We need a piece that sets the play of a guide roller on a laser cutter's carriage. The roller (bore 6, 22 × 8 mm) hangs under the carriage on an axle that ends in an M5 thread. The fitter must be able to shift the axle 0.5 mm toward or away from the guide rod, working from above with a spanner, and then lock it by tightening the axle from below.

Take the floor of the well in the carriage's top face as zero. The well is 13.5 mm across and 4.5 deep. Below it an 8 H7 hole runs down 10.5 mm to a boss that bears on the roller's inner ring. The axle's thread reaches up to +4. Nothing may stand above the carriage, because other pieces bolt onto it. The carriage is aluminium. An end-stop hit puts up to about 1,100 N on the roller; smoke and dust are normal. 600 a year.

A threaded hole set off-centre in a round bush does both jobs: turning the bush shifts the axle, and the axle then clamps it. The offset is 0.5 mm, which still leaves about 1 mm of wall beside the M5 thread.

The shank is 7.96 mm in the 8 H7 hole and 10 mm long. It stops 0.5 mm short of the roller's ring, so the axle pulls the collar and the roller together on the carriage and not on the bush's end.

The 10.6 mm collar carries the clamp force. With 2 kN in the axle, friction resists 2,000 × 0.15 × 4.65 mm = 1.4 N m, while 1,100 N at 0.5 mm turns with 0.55 N m. An 8 mm hexagon above it ends 0.5 mm below the carriage's top.

Stainless 303 turns cleanly and does not rust in the smoke. The hexagon is milled, and the thread is made in a jig that holds the offset.

The model, in CadQuery:

```python
"""Eccentric bush."""

import math

import cadquery as cq

ROD_Z = 41
ROLLER_W = 8
ROLLER_SEAT = ROD_Z + ROLLER_W / 2
ECCENTRIC, BUSH_D, BUSH_HEX, BUSH_SEAT = 0.5, 8, 8, 55.5

BUSH_L, BUSH_COLLAR, BUSH_TOP = BUSH_SEAT - ROLLER_SEAT - 0.5, 1, 4
BUSH_OUTSIDE = [
    (BUSH_D / 2 - 0.4, -BUSH_L),
    (BUSH_D / 2 - 0.02, 0.4 - BUSH_L),
    (BUSH_D / 2 - 0.02, 0),
    (5.3, 0),
    (5.3, BUSH_COLLAR),
]

# The half section (radius, z) of the turned shank and collar
turned = (
    cq.Workplane("XZ")
    .polyline([(0, -BUSH_L), *BUSH_OUTSIDE, (0, BUSH_COLLAR)])
    .close()
    .revolve(360, (0, 0, 0), (0, 1, 0))
)

# Hexagon head, sized across flats
head = (
    cq.Workplane("XY", origin=(0, 0, BUSH_COLLAR))
    .polygon(6, BUSH_HEX / math.cos(math.pi / 6))
    .extrude(BUSH_TOP - BUSH_COLLAR)
)

# Eccentric bore
bore = (
    cq.Workplane("XY", origin=(ECCENTRIC, 0, -BUSH_L))
    .circle(5 / 2)
    .extrude(BUSH_TOP + BUSH_L)
)

result = turned.union(head).cut(bore)
```
